Electricians open the control box of a take-out robot for fault finding. It needs a removable front.

1. The box's front measures 346 mm wide by 282 mm high over its edges.
2. Four M4 nuts sit in its lips, 320 mm apart in width and 200 mm in height, centred. The box is welded, so they may be off by half a millimetre.
3. Mains parts inside: fingers must stay out.
4. The devices give off about 35 W, and there is no fan.
5. An earth wire with an M4 ring terminal connects this part to the box. Its place is 50 mm below the centre, on the inside.
6. Indoors, with oil mist. 120 a year.

A flat sheet is enough here, because the box's own lips stiffen it once it is screwed on. It is 1.5 mm DC01, laser-cut to the full 346 x 282 mm so that it covers the box's edges, with 3 mm corners.

The heat leaves by convection. Six slots near the bottom let air in and six near the top let it out. Each is 4 mm wide and 94 mm long, so either group opens about 2,200 mm². At 4 mm no finger passes, and 8 mm of metal stays between the slots. The laser cuts them in the same run as the outline.

The screw holes are 5.5 mm for M4 screws, which gives 0.75 mm of float all round for the box's welding error. A 4 mm hole takes a clinched earth stud, so the front stays without a nut or weld mark. The cut edges are brushed and the sheet is powder-coated. Powder insulates, so the stud's hole and a 12 mm spot round it on the inside are masked: the earth wire's ring terminal must lie on bare steel.

CAD program (FreeCAD, mm):

```python
"""Box lid."""

import FreeCAD as App
import Part
from FreeCAD import Vector

CLEARANCE = {3: 3.4, 4: 4.5, 5: 5.5, 6: 6.6, 8: 9, 12: 13.5, 16: 17.5}
EDGE_BREAK = 0.3  # brushed onto the cut edges of what is too large to tumble
BOX = (346, 320, 282)
BOX_T = 1.5
LID_BOLTS = ((-160, 160), (-100, 100))
LID_EARTH = (0, -50)


def grid(firsts, seconds):
    return [(a, b) for a in firsts for b in seconds]


def oblong(width, height, r):
    plate = Part.makeBox(width, BOX_T, height, Vector(-width / 2, 0, -height / 2))
    corners = [e for e in plate.Edges if abs(e.Length - BOX_T) < 1e-6]
    return plate.makeFillet(r, corners)


def slots(spots, between, width):
    tools = []
    a, r = between / 2, width / 2
    for x, z in spots:
        p1, p2 = Vector(x - a, 0, z - r), Vector(x + a, 0, z - r)
        p3, p4 = Vector(x + a, 0, z + r), Vector(x - a, 0, z + r)
        wire = Part.Wire([
            Part.LineSegment(p1, p2).toShape(),
            Part.Arc(p2, Vector(x + a + r, 0, z), p3).toShape(),
            Part.LineSegment(p3, p4).toShape(),
            Part.Arc(p4, Vector(x - a - r, 0, z), p1).toShape(),
        ])
        tools.append(Part.Face(wire).extrude(Vector(0, BOX_T, 0)))
    return tools


def drill(spots, d):
    return [Part.makeCylinder(d / 2, BOX_T, Vector(x, 0, z), Vector(0, 1, 0)) for x, z in spots]


def break_edges(sheet, size):
    """Chamfers the outline and the windows of a sheet, on both faces of its wall."""
    edges = []
    for e in sheet.Edges:
        ends = e.Vertexes
        # round holes have a single vertex and stay sharp
        if len(ends) == 2 and abs(ends[0].Y - ends[1].Y) < 1e-6:
            edges.append(e)
    return sheet.makeChamfer(size, edges)


lid = oblong(BOX[0], BOX[2], 3)
lid = lid.cut(drill(grid(*LID_BOLTS), CLEARANCE[5]))
lid = lid.cut(drill([LID_EARTH], 4))
lid = lid.cut(slots(grid((-70, 70), (-105, -93, -81, 81, 93, 105)), 90, 4))  # vents
lid = break_edges(lid, EDGE_BREAK)

result = lid
Part.show(result)
```
